In a wheel drive, a 10 mm wide idler gear turns at about 100 rpm on a fixed pin that stands out from an 8 mm aluminium cheek, whose hole can be bored to suit. From the cheek's face that looks away from the gear, the gear lies from 16 to 26 mm and a casing wall stands at 27 mm; the gear has a plain composite bush of 8 mm bore and runs in grease. At peak torque the two gear meshes load it with 830 N at most. Six pins are needed a year.

The pin is a cantilever with a running surface at its end, so I give it two diameters. A 12 mm seat presses into the cheek with 0.03 mm of interference and runs on to 15.75 mm; its step keeps the gear off the cheek with 0.25 mm of play. The casing wall keeps the gear on from the other side, so the pin needs no clip.

From the cheek's inner face to the gear's middle is 13 mm: 830 N × 13 mm on the 12 mm section gives 64 MPa. At the step, the 8 mm journal sees 830 N × 5.25 mm, or 88 MPa. A plain 8 mm pin would carry about 218 MPa at the cheek and give no shoulder.

It is turned from stainless 420 and hardened for the bush. Journal and seat are then ground, the journal 0.04 mm under 8 mm. The tip ends 0.5 mm past the gear, which leaves room for its chamfer.

CAD program (build123d, mm):

```python
"""Idler pin. z = 0 in the cheek's face that looks away from the gear. stock: what is left for grinding."""

from build123d import *

RUN = 0.04  # a journal is so much under its bush
TIGHT = 0.03  # a pressed pin is so much over its hole
LEAD = 0.5  # lead-in chamfer
FORK_Y = 121
GEAR_W = 10
GEAR_Y = 137
IDLER_SEAT_D = 12
PIN_D = 8
END_PLAY = 0.25


def rod(d, z0, z1, mode=Mode.ADD):
    with Locations((0, 0, (z0 + z1) / 2)):
        Cylinder(d / 2, abs(z1 - z0), mode=mode)


def rims(part, *heights):
    """The largest round edge at each height."""
    rounds = part.edges().filter_by(GeomType.CIRCLE)
    return [max((e for e in rounds if abs(e.arc_center.Z - z) < 1e-4), key=lambda e: e.radius) for z in heights]


stock = 0

shoulder, tip = GEAR_Y - FORK_Y - END_PLAY, GEAR_Y - FORK_Y + GEAR_W + LEAD
with BuildPart() as pin:
    rod(IDLER_SEAT_D + TIGHT + 2 * stock, 0, shoulder)
    rod(PIN_D - RUN + 2 * stock, shoulder, tip)
    chamfer(rims(pin, 0, shoulder, tip), LEAD + stock)

result = pin.part
```
